Four of these feet hold a drone's HDPE spray tank on its tray, and the tank must come off from below with one screw per foot. Taking the tray's top as datum, the tank's underside is 13.5 mm above it over the feet, in a recess on each side that is flat for about 12 mm round each foot's middle; the rest of the underside is only 2.5 mm above it. The tray, 5 mm thick, has a 6.6 mm hole under the middle of each foot. The feet stand 36 mm apart along the line of flight and 208 mm across it. When a full tank brakes at half g, the rear pair can be pulled upward with about 210 N each. The tank's wall must not be pierced, and chemicals may run over the joint. That makes 600 a year.

Since the tank is HDPE, so is the foot: the two can be spin-welded without glue or a hole in the tank. Spin welding needs a round part, which is also the easiest to turn from bar.

The foot is 24 mm across and is turned 14 mm high. Spinning melts away some 0.5 mm of its upper end, so a foot turned to the gap's 13.5 mm would end that much short. The extra is at the top; a trial weld sets the exact allowance. Its whole upper face, 452 mm², is weld. The 210 N pull puts only about 0.5 MPa on it.

A thread cut in HDPE would wear each time the tank comes off. So a hole 10 mm deep takes a knurled M6 metal insert 8 mm long, melted in from below. The hole is 8 mm across, as the usual M6 insert of this kind needs; 7 mm would be 1 mm too small. The 2 mm left over gives displaced plastic somewhere to go. Above the hole 3.5 mm of solid material remains after welding, so the screw cannot reach the tank.

The part in FreeCAD (millimetres):

```python
"""Tank boss. Takes an M6 insert"""

import FreeCAD as App
import Part
from FreeCAD import Vector

BRACE_Z = 259
TRAY_T = 5
SADDLE_H = 12.5
TRAY_Z = BRACE_Z + SADDLE_H
POCKET_Z = 290
BOSS_D, BOSS_HOLE = 24, 10
BOSS_BORE = 8  # for a melted-in M6 insert
WELD_MELT = 0.5  # spinning melts this much off the top; a trial weld sets it

BOSS_H = POCKET_Z - TRAY_Z - TRAY_T + WELD_MELT  # as turned, before welding

body = Part.makeCylinder(BOSS_D / 2, BOSS_H)
result = body.cut(Part.makeCylinder(BOSS_BORE / 2, BOSS_HOLE))
Part.show(result)
```
